- Top of a driverless vehicle's welded frame, under its deck. Datum: vehicle middle, front toward −y; the plate's underside is at z 350, its top 4 mm under the deck, with a 4 mm facing plate welded on between.
- Rests on webs whose tops run from x ±423 to ±430.5, on webs at ±260, on the 8 mm upright walls of two channels that lie across the vehicle, y −470 to −37 and 270 to 470 over their outsides, and on an 80 × 100 hollow section welded round the coupling guide's hole.
- Load pads, 100 × 54, up to 4.1 kN each: (±389, ±268), M6 at ±30 along y; (±260, ±396), M6 at ±30 along x.
- Coupling guide at (−27, −182): spigot 46 × 72, flange 116 × 88 with a 12 mm seal round it, M5 at 96 × 60; 2.7 kN along y.
- Lowered through: battery 436 × 280, ears 508 × 140, at (6, 120); panel x ±200, y −447 to −64, notched round the guide.
- Reached from above: x −60 to 205, y 305 to 445; x −178 to −112, y 304 to 376.
- Lifting sockets Ø26: (±395, ±428).
- End caps: the back edge of each one's raised middle rests over the plate at y ±479.
- Other threads: M6 (−228 and 270, −10 and 250); M5 (±285 and ±360, ±452); M10 (±246, −205 and −265), (±298, −226 and −248).
- 100 a year.

The front side pads set the thickness. Each stands 36 mm inboard of one web's bearing, on a span of 165 mm: 4.1 kN × 36 × 129 / 165 = 115 Nm. A strip as long as the pad, less its two M6 holes, has 88 × 10²/6 = 1,470 mm³, so 79 MPa. Hence 10 mm S355, which also gives the M6 and M10 threads full depth.

The plate is laser cut, 852 × 960, with a tongue 410 wide to y ±495 at each end. The threads are drilled and tapped after welding, when heat can no longer pull them out of place.

The openings are little larger than what passes through them: 446 × 288 for the battery, with side bays for its ears. The front opening leaves a peninsula round the guide, so the seal can run outside it.

The guide's hole is 46.5 × 72.5. The spigot bears on its edge and passes the pull to the plate; the screws hold the guide down against its tilt.

CAD program (FreeCAD, mm):

```python
"""Top plate. Its underside lies at z 0 here, which is z 350 in the vehicle; x and y are the vehicle's."""

import FreeCAD as App
import Part
from FreeCAD import Vector

WIDTH = 878
SIDE = WIDTH / 2
WALL = 6  # hull, skirt, deck and their flush inserts
GAP = 1  # seam round a flush insert
SHELF_SCREW_X, SHELF_SCREW_Y = (285, 360), 452
TONGUE = (205, 495)  # top and facing plate reach out under each end cap's raised middle and seat its edge
DECK_BEND_R = 6
PAD_HOLES = 60
SIDE_PAD, END_PAD = (389, 268), (260, 396)
EYE_AT = (395, 428)
LID_SCREW_X, LID_SCREW_Y = (-228, 270), (-10, 250)
INSERT_R = 6
MODULE_THREADS = [(x, y) for s in (-1, 1) for x, y in ((s * 246, -205), (s * 246, -265), (s * 298, -226), (s * 298, -248))]  # M10 in the frame
PAWL_AT = (-27, -182)
GUIDE_FLANGE = (116, 88)
GUIDE_HOLES = (96, 60)
GUIDE_SPIGOT = (46, 72)
TOP_T = 10
TOP_X, TOP_Y = SIDE - WALL - DECK_BEND_R - GAP, 480
SOCKET_SPIGOT = 26
OPENING_R = 8
SPONGE = (12, 6)  # the strip is squeezed by a third, to the facing plate's thickness
ISLAND_X = [PAWL_AT[0] + s * (GUIDE_FLANGE[0] / 2 + GAP + SPONGE[0]) for s in (-1, 1)]  # the top plate reaches round the coupling guide, which so lies outside the seal
ISLAND_Y = PAWL_AT[1] - GUIDE_FLANGE[1] / 2 - GAP - SPONGE[0]
OPENINGS = {"Front": [((-202, 202), (-455, ISLAND_Y)), ((-223, ISLAND_X[0]), (-368, -60)), ((ISLAND_X[1], 223), (-368, -60))],
            "Rear": [((-68, 211), (295, 455))], "Tab": [((-187, -105), (295, 380))]}
BATTERY_AT = (6, 120)
BATTERY = (436, 280, 154)
BATTERY_EAR = (36, 140, 6)
SIDES = (-1, 1)


def grid(dx, dy, x=0, y=0):
    return [(x + i * dx / 2, y + j * dy / 2) for j in SIDES for i in SIDES]


def field(us, vs, r):
    """A rounded block of the plate's thickness between two pairs of limits."""
    box = Part.makeBox(us[1] - us[0], vs[1] - vs[0], TOP_T, Vector(us[0], vs[0], 0))
    return box.makeFillet(r, [e for e in box.Edges if e.BoundBox.ZLength > TOP_T / 2])


def centred(w, h, r, x=0, y=0):
    return field((x - w / 2, x + w / 2), (y - h / 2, y + h / 2), r)


def drill(points, d):
    return [Part.makeCylinder(d / 2, TOP_T, Vector(x, y, 0)) for x, y in points]


PAD_POINTS = [(s * SIDE_PAD[0], e * SIDE_PAD[1] + i * PAD_HOLES / 2) for e in SIDES for s in SIDES for i in SIDES] + \
             [(s * END_PAD[0] + i * PAD_HOLES / 2, e * END_PAD[1]) for e in SIDES for s in SIDES for i in SIDES]
LID_POINTS = [(x, y) for y in LID_SCREW_Y for x in LID_SCREW_X]
GUIDE_POINTS = grid(*GUIDE_HOLES, *PAWL_AT)
SHELF_POINTS = [(s * x, e * SHELF_SCREW_Y) for e in SIDES for s in SIDES for x in SHELF_SCREW_X]

plate = centred(2 * TOP_X, 2 * TOP_Y, 6).fuse(centred(2 * TONGUE[0], 2 * TONGUE[1], 6)).removeSplitter()

for limits in OPENINGS.values():
    for xs, ys in limits:
        plate = plate.cut(field(xs, ys, OPENING_R))

reach = BATTERY[0] / 2 + 5, BATTERY[1] / 2 + 4
plate = plate.cut(centred(2 * reach[0], 2 * reach[1], OPENING_R, *BATTERY_AT))
plate = plate.cut(centred(2 * (reach[0] + BATTERY_EAR[0]), BATTERY_EAR[1] + 28, OPENING_R, *BATTERY_AT))
plate = plate.cut(centred(*[side + GAP / 2 for side in GUIDE_SPIGOT], INSERT_R, *PAWL_AT))

holes = drill(grid(2 * EYE_AT[0], 2 * EYE_AT[1]), SOCKET_SPIGOT + GAP / 2)
holes += drill(GUIDE_POINTS + SHELF_POINTS, 5)
holes += drill(PAD_POINTS + LID_POINTS, 6)
holes += drill(MODULE_THREADS, 10)
plate = plate.cut(holes)

result = plate.removeSplitter()
Part.show(result)
```
